The nut on a skateboard truck's kingpin is too small to press on a rubber bushing directly. This washer spreads its force and keeps the rubber's top from spreading.

Take the nut's face as the datum. The nut bears on a circle of about 14 mm, and the kingpin is 9.5 mm thick. The bushing's top is flat out to 16.5 mm diameter, then slopes away to 21.5 mm over a height of 2.3 mm.

The washer moves inside a scoop in the steering beam, which swings past it closely, so keep it within 24 mm diameter. Leaning pushes the rubber up on one side, by an estimated 1 kN, well outside the nut. Rain and grit reach it. One per truck, 60,000 a year.

The force comes up outside the nut, so the washer works as a small cantilever: at 23.4 mm diameter it overhangs the 14 mm bearing circle by almost 5 mm all round. That calls for thick strip, and I take 1.52 mm.

The rim slopes at 42° to the axis, close to the slope of the bushing's shoulder, and leaves about 0.6 mm for the rubber to fill. A steep rim would need a larger diameter to go round the shoulder, and the scoop has no room for it. The height is 3.1 mm.

It is blanked and drawn in DC01 steel, which suits 60,000 a year, with a 2.5 mm inside bend so that it neither cracks nor cuts the rubber. Tumbling takes off the burrs and zinc plating follows. The 10 mm hole runs freely on the kingpin.

CAD program (OpenSCAD, mm):

```openscad
// Upper cup washer, drawn upside down: the nut bears on z = 0, and the rim rises toward the bushing.

$fn = 96;

UPPER_STRIP = 1.52;
WASHER_BEND = 2.5;
WASHER_HOLE = 10;
UPPER_WASHER = [23.4, 3.1, 42, UPPER_STRIP];
BEND_STEPS = 24;

// A cup washer's outer and inner face, each as its corner and its rim [r, z].
function cup_faces(d, height, flare, strip) =
    let (
        rim = [d / 2, height - strip * sin(flare)],
        corner = [rim.x - rim.y * tan(flare), 0]
    )
    [
        [corner, rim],
        [
            [corner.x - strip * tan(45 - flare / 2), strip],
            [rim.x - strip * cos(flare), rim.y + strip * sin(flare)]
        ]
    ];

// A bend of this radius, from where it leaves the floor to where it meets the flared wall.
function bend(corner, flare, radius) =
    let (centre = corner + radius * [-tan(45 - flare / 2), 1])
    [
        for (i = [0:BEND_STEPS])
            let (a = (90 - flare) * i / BEND_STEPS)
            centre + radius * [sin(a), -cos(a)]
    ];

module cup_washer(sizes) {
    flare = sizes[2];
    strip = sizes[3];
    faces = cup_faces(sizes[0], sizes[1], flare, strip);
    outer = faces[0];
    inner = faces[1];
    outer_bend = bend(outer[0], flare, WASHER_BEND + strip);
    inner_bend = bend(inner[0], flare, WASHER_BEND);

    rotate_extrude()
        polygon(concat(
            [[WASHER_HOLE / 2, 0]],
            outer_bend,
            [
                outer[1],
                [outer[1].x, inner[1].y],  // the trimmed rim
                inner[1]
            ],
            [for (i = [BEND_STEPS:-1:0]) inner_bend[i]],
            [[WASHER_HOLE / 2, strip]]
        ));
}

cup_washer(UPPER_WASHER);
```
